- A disc on the end of a toothed pulley in a robot's wrist, with two tasks: draw the pulley onto its shaft, and stop the belt from running off.
- Pulley: AT5 with 40 teeth, 15 mm bore. Its end face is the datum and stands 0.5 mm beyond the shaft's end.
- Shaft: M6 thread in its centre.
- Belt: 16 mm wide, its back at 65.5 mm diameter, its edge 0.75 mm below the datum.
- Turns at up to 3,720 rpm in both directions, in a dry closed room. A cover lies close outside, so nothing may stand proud.
- Side force from the belt is small.
- Needed: 1,600 a year.

One disc does both jobs, so the shaft's end needs only one screw. It bears on the pulley's face, not on the shaft, which lies 0.5 mm lower. The screw therefore really clamps the pulley.

The diameter is 68 mm, 1.2 mm beyond the belt's back all round, enough to catch the whole edge. The rim on the belt's side has a 0.5 mm chamfer so that it doesn't cut the belt.

A countersunk M6 keeps the outside flush. Its head is about 3.7 mm high, and that sets the thickness at 4 mm. The countersink opens to 13.6 mm and the hole is 6.6 mm.

The piece is turned from aluminium bar, with outline and countersink on one axis, so it runs true and adds little inertia.

The part in build123d (millimetres):

```python
"""Pulley flange."""

from collections import namedtuple
from build123d import *

Ring = namedtuple("Ring", "bore outside width")  # two diameters and the thickness
PULLEY_FLANGE = Ring(6.6, 68, 4)


def contour(points, on=Plane.XY):
    """A closed outline; a third entry breaks that corner, "C1" by a chamfer and "R8" by a radius."""
    with BuildSketch() as sketch:
        Polygon(*[p[:2] for p in points], align=None)
        for x, y, *edge in points:
            if edge:
                corner = sketch.vertices().sort_by_distance((x, y, 0))[0]
                (chamfer if edge[0][0] == "C" else fillet)(corner, float(edge[0][1:]))
    face = sketch.face()
    return on * (face if face.normal_at().Z > 0 else -face)


def half_section(points):
    """The (radius, height) outline of a round piece."""
    return contour(points, Plane.XZ)


PULLEY_DISC = [(PULLEY_FLANGE.bore / 2, 0), (PULLEY_FLANGE.outside / 2, 0, "C0.5"), (PULLEY_FLANGE.outside / 2, PULLEY_FLANGE.width, "C1"), (6.8, PULLEY_FLANGE.width), (PULLEY_FLANGE.bore / 2, PULLEY_FLANGE.width - 3.5)]
profile = PULLEY_DISC

with BuildPart() as part:
    revolve(half_section(profile), Axis.Z)

result = part.part
```
